Needed: 800 a year of the part that closes each end of a base's 40 mm square front tube and carries a swing-down stabiliser leg. From the tube's centre, the leg's pivot axis is at zero and its stop is 27.3 mm toward the wall and 17.2 mm up; at each, a 12 mm sleeve stands on the part's outer face, held by an M8 screw that reaches 8.3 mm beyond the sleeve. The leg's foot, 138 mm to the side of the pivot when it stands on the floor, may take 1.1 kN, which puts 4.9 kN across the stop; the base is wet and often knocked.

A nut inside the closed tube, behind the pivot, can't be reached, and one behind the stop, just outside the tube, would sit on the weld, so the plate itself must hold the threads. I cut it by laser from 8 mm S235 and tap both holes M8. That uses nearly all of the 8.3 mm of screw and gives one diameter of engagement.

The outline runs at least 3 mm beyond the tube all round, as a ledge for a fillet weld. Around the stop it swells to an 11 mm radius, which leaves 7 mm of steel outside the thread. If the plate took the whole 4.9 kN there, bearing would be 4900 / (8 × 8) = 77 MPa.

A tapering tail reaches 62 mm below the pivot. The plate is the same from both faces, so one part serves left and right. It is welded on and powder coated with the base.

CAD program (FreeCAD, mm):

```python
"""Outrigger plate. Welded over the front tube's end; tapped M8."""

import FreeCAD as App
import Part
from FreeCAD import Vector
from math import acos, atan2, cos, degrees, hypot, radians, sin


def polar(centre, radius, angle):
    return centre[0] + radius * cos(radians(angle)), centre[1] + radius * sin(radians(angle))


CASTOR_H = 128  # castor's height, from the floor to the front tube's underside
BASE_Z = CASTOR_H
BASE_TUBE = 40
BASE_MID = BASE_Z + BASE_TUBE / 2
FRONT_Y = -135
TAPPED_PLATE = 8
LEG = 20
LEG_LEAN = 28
LEG_PIVOT = (FRONT_Y, BASE_MID)
LEG_REST_D = 12
LEG_REST = polar(polar(LEG_PIVOT, 28, 90 - LEG_LEAN), (LEG + LEG_REST_D) / 2, -LEG_LEAN)


def wrap(*rounds):
    """The face that a band round circles (x, y, radius), given anticlockwise, encloses."""
    ways = []
    for (x0, y0, r0), (x1, y1, r1) in zip(rounds, rounds[1:] + rounds[:1]):
        ways.append(degrees(atan2(y1 - y0, x1 - x0) - acos((r0 - r1) / hypot(x1 - x0, y1 - y0))))
    edges = []
    for k, here in enumerate(rounds):
        sweep, there = (ways[k] - ways[k - 1]) % 360, rounds[(k + 1) % len(rounds)]
        start, middle, end = (Vector(*polar(here, here[2], ways[k - 1] + sweep * part), 0) for part in (0, 0.5, 1))
        edges.append(Part.Arc(start, middle, end).toShape())
        edges.append(Part.makeLine(end, Vector(*polar(there, there[2], ways[k]), 0)))
    return Part.Face(Part.Wire(edges))


hole = 8
thickness = TAPPED_PLATE

rest, edge = (LEG_REST[0] - LEG_PIVOT[0], LEG_REST[1] - LEG_PIVOT[1]), BASE_TUBE / 2 - 2
profile = wrap((-14, -56, 6), (edge, -edge, 5), (*rest, 11), (-edge, edge, 5), (-edge, -edge, 5))
plate = profile.translated(Vector(0, 0, -thickness / 2)).extrude(Vector(0, 0, thickness))
for x, y in ((0, 0), rest):
    plate = plate.cut(Part.makeCylinder(hole / 2, thickness + 2, Vector(x, y, -thickness / 2 - 1)))

result = plate
Part.show(result)
```
